Background: a robot's tool is turned through a telescopic shaft. Its outer half is a carbon tube, 28 outside and 25 inside, and this piece joins the tube to a universal joint.

Requirements:
- The joint's hub has a 16 bore, 17 deep, with a 5 × 5 × 14 key and an M6 clamp screw that crosses 9 from the axis at mid-depth. The hub must stay on even if the clamp works loose.
- The tube's end lies 4 from the hub's face. Its bore must stay free for a bush that slides in it to 7 from this end, and for the bush's stop, 22 across, which goes on to 1 from it.
- The tube has a notch 3 wide, open at its end and 4.5 deep. The notch must line up with the key, so that the joints at both ends of the shaft agree within 0.3°.
- Torque: 22 N m for good, 34 at peak.
- Pull: 4.8 kN, if the platform falls with the brakes off and the telescope runs onto its end buffer.
- Air must pass in and out as the shaft telescopes, and water must drain.
- It is accelerated with every pick; 200 a year.

The tube's bore must stay clear, so the foot grips the tube from outside: a ferrule 31 across with a seat 18 deep and 0.12 wider than the tube, for glue. The bond has π × 28 × 18 = 1,583 mm² at a radius of 14, so 34 N m makes 1.5 MPa. The pull of 4.8 kN makes 3.0, and both at once 3.4; a structural epoxy holds 15 or more.

Beyond it stands a 16 mm shank, 17 long. The key carries torque, and a notch across the shank lets the clamp screw lie in it and lock the hub on. Some 150 mm² are left there, so the pull makes 32 MPa. A keyed shank this small wants a strong alloy, and low mass rules out steel: 7075.

Seat and ferrule are turned from one end, the shank from the other. A 3 mm pin through the ferrule, on the key's side, takes the tube's notch while the glue cures. It is 4 long and stands 1 into the bore, within 4 of the tube's end: beyond the bush's reach, and 0.5 clear of the stop. Its hole is drilled in a jig that locates on the key seat, which keeps the phase. A 4 mm hole along the axis is vent and drain.

CAD program (CadQuery, mm):

```python
"""Shaft foot. A ferrule round the tube, whose bore stays free for the slide bush."""

import cadquery as cq

SLIP, BOND, PRESS, LEAD_IN = 0.04, 0.12, 0.03, 0.5  # play at a pilot and at a bonded seat, grip on a key, chamfer at a fit
YOKE_REACH, YOKE_THROAT, YOKE_BORE = 37, 20, 16  # after DIN 808, 37 x 74
CLAMP_OFF, CLAMP_NOTCH = 1, 7  # off: from the bore to the screw's axis
KEY_W, KEY_LENGTH, KEY_SEAT = 5, 14, 3  # DIN 6885 A
SHANK_IN = YOKE_REACH - YOKE_THROAT
TUBE_D = 28
FOOT_D, FOOT_COLLAR, FOOT_FLOOR = 31, 22, 4
VENT_D = 4  # the telescope breathes and drains through its foot
PHASE_PIN_D, PHASE_PIN_LENGTH, PHASE_PIN_INSET = 3, 4, 2.5  # inset: from the tube's end


def shank_corners(root):
    """The shank that goes into a universal joint's hub."""
    d = YOKE_BORE - SLIP
    return [(d, root), (d, root + SHANK_IN - LEAD_IN), (d - 2 * LEAD_IN, root + SHANK_IN)]


# (diameter, z) corners of the turned outline
corners = [
    (0, SHANK_IN),
    *shank_corners(0)[::-1],
    (FOOT_D - 2, 0),
    (FOOT_D, -1),
    (FOOT_D, -FOOT_COLLAR),
    (0, -FOOT_COLLAR),
]

key_seat = (
    cq.Workplane("YZ", origin=(KEY_SEAT - YOKE_BORE / 2, 0, SHANK_IN / 2))
    .slot2D(KEY_LENGTH, KEY_W - PRESS, 90)
    .extrude(-KEY_W)
)
notch = (
    cq.Workplane("YZ", origin=(0, -YOKE_BORE / 2 - CLAMP_OFF, SHANK_IN / 2))
    .circle(CLAMP_NOTCH / 2)
    .extrude(YOKE_BORE / 2, both=True)
)
pin_hole = (
    cq.Workplane("YZ", origin=(-FOOT_D / 2, 0, -FOOT_FLOOR - PHASE_PIN_INSET))
    .circle(PHASE_PIN_D / 2)
    .extrude(PHASE_PIN_LENGTH)
)

foot = (
    cq.Workplane("XZ")
    .polyline([(d / 2, z) for d, z in corners])
    .close()
    .revolve(360, (0, 0), (0, 1))
    .faces("<Z")
    .workplane()
    .hole(TUBE_D + BOND, FOOT_COLLAR - FOOT_FLOOR)
    .faces("<Z")
    .edges(cq.selectors.RadiusNthSelector(0))
    .chamfer(LEAD_IN)
    .faces(">Z")
    .workplane()
    .hole(VENT_D)
    .cut(key_seat)
    .cut(notch)
    .cut(pin_hole)
)

result = foot
```
